The load-bearing core of a powered knee's lower link carries 18 N m from the gearbox to two leg cuffs, and 4,000 are needed a year, half for left knees and half for mirrored right ones. From the knee axis, with x toward the foot, the gearbox offers six M3 threads and two 3 mm dowels on a 22 mm circle; a 63 × 51 mm magnet ring and a 48.6 mm rubber lip sit on the same side, and a stop block takes two M3 screws 7 mm apart at 35.5 mm radius and -32°. Cuffs are held by M3 screws at y ± 5 about (65, -9) and (157, 1), and covers by 2.9 mm screws at (54, -9), (92, -8) and (168, 1) and an M2.5 at (-28.5, 0); a loose lower strap puts 277 N on the upper cuff, 75 mm to the leg side, and the part with 3 mm screw heads has 7.7 mm of depth at the knee.

Every interface lies on one of two parallel faces, so a flat plate does the job. Turned over, it also serves the other leg. It is laser-cut from 4 mm 7075, then drilled, reamed, tapped and anodised. With the screw heads it uses 7 of the 7.7 mm.

Twist sets the arm's width: 277 N × 75 mm = 20.8 N m. At the upper cuff, two 3 mm holes leave 23 of 29 mm, so the shear stress is 20,800 / (0.3 × 23 × 4²) = 188 MPa. The alloy yields in shear at about 274 MPa. I therefore cut no windows and keep the arm 29 to 33 mm wide down to the lower cuff.

The hub's 33 mm radius supports the whole magnet ring and gives the lip an unbroken track. A lobe extends it under the stop block.

Two dowels take the torque as 18 / 0.022 = 818 N each. On 3.8 mm of plate that presses with 72 MPa.

The model, in CadQuery:

```python
"""Shank spar."""

import math
import cadquery as cq

SHANK_SCREWS = [(54, -9), (92, -8), (168, 1)]
DISH_SCREW_AT = (-28.5, 0)
SHELL_CLEAR = 3.1  # close, since these screws centre the shells on the spars
SPAR_T = 4
SHANK_HUB_R = 33
SHANK_HUB_BORE = 12
SHANK_ARM = [(10, -22, 2), (84, -22, 10), (174, -14, 6), (174, 16, 6), (104, 13, 10), (78, 7, 10), (10, 7, 2)]  # solid and of even width, since the cuffs twist it
CUFF_AT = {"thigh": [(-77, -7), (-188, -7)], "shank": [(65, -9), (157, 1)]}  # a link's two cuffs hold the knee's torque as a couple: 162 and 196 N at the peak
CUFF_PITCH = 10
STOP_R = 35.5
STOP_ANGLE = -32
STOP_BLOCK = (7, 14, 8)
STOP_PITCH = 7
M3_CLEAR = 3.4
DOWEL_PLAY = 0.05
OUTPUT_PCD = 22
DOWEL = (3, 8)


def polar(r, angle):
    return r * math.cos(math.radians(angle)), r * math.sin(math.radians(angle))


def circle_of(r, count, start=0):
    return [polar(r, start + k * 360 / count) for k in range(count)]


def rim(corners, z=0):
    """The outline as a wire at height z."""
    arcs = []
    for k, (x, y, r) in enumerate(corners):
        p = cq.Vector(x, y, z)
        a = (cq.Vector(*corners[k - 1][:2], z) - p).normalized()
        b = (cq.Vector(*corners[(k + 1) % len(corners)][:2], z) - p).normalized()
        half = math.acos(a.dot(b)) / 2
        arcs.append((p + a * (r / math.tan(half)), p + (a + b).normalized() * (r / math.sin(half) - r), p + b * (r / math.tan(half))))
    return cq.Wire.assembleEdges([e for k, arc in enumerate(arcs) for e in (cq.Edge.makeLine(arcs[k - 1][2], arc[0]), cq.Edge.makeThreePointArc(*arc))])


def point_of(place, *point):
    return (place * cq.Location(point)).toTuple()[0]


CUFF_HOLES = [(0, s * CUFF_PITCH / 2) for s in (-1, 1)]


def cuff_holes(link):
    return [(x + dx, y + dy) for x, y in CUFF_AT[link] for dx, dy in CUFF_HOLES]


OUTPUT_HOLES = circle_of(OUTPUT_PCD / 2, 6, 30)
DOWEL_HOLES = circle_of(OUTPUT_PCD / 2, 2)
STOP_HOLES = [point_of(cq.Location((0, 0, 0), (0, 0, 1), STOP_ANGLE), STOP_R, s * STOP_PITCH / 2, 0)[:2] for s in (-1, 1)]

arm = cq.Workplane("XY").add(rim(SHANK_ARM)).toPending().extrude(SPAR_T)
lobe = (  # lobe under the stop block
    cq.Workplane("XY")
    .box(2 * STOP_BLOCK[0] + 0.6, STOP_BLOCK[1] + 2, SPAR_T, centered=(True, True, False))
    .edges("|Z")
    .fillet(3)
    .translate((STOP_R - STOP_BLOCK[0] / 2, 0, 0))
    .rotate((0, 0, 0), (0, 0, 1), STOP_ANGLE)
)

spar = (
    cq.Workplane("XY")
    .circle(SHANK_HUB_R)
    .extrude(SPAR_T)
    .union(arm)
    .union(lobe)
    .cut(cq.Workplane("XY").circle(SHANK_HUB_BORE / 2).extrude(SPAR_T))
)
for d, places in ((M3_CLEAR, OUTPUT_HOLES + STOP_HOLES), (SHELL_CLEAR, SHANK_SCREWS), (3, cuff_holes("shank")), (2.5, [DISH_SCREW_AT]), (DOWEL[0] + DOWEL_PLAY, DOWEL_HOLES)):
    spar = spar.cut(cq.Workplane("XY").pushPoints(places).circle(d / 2).extrude(SPAR_T))

result = spar
```
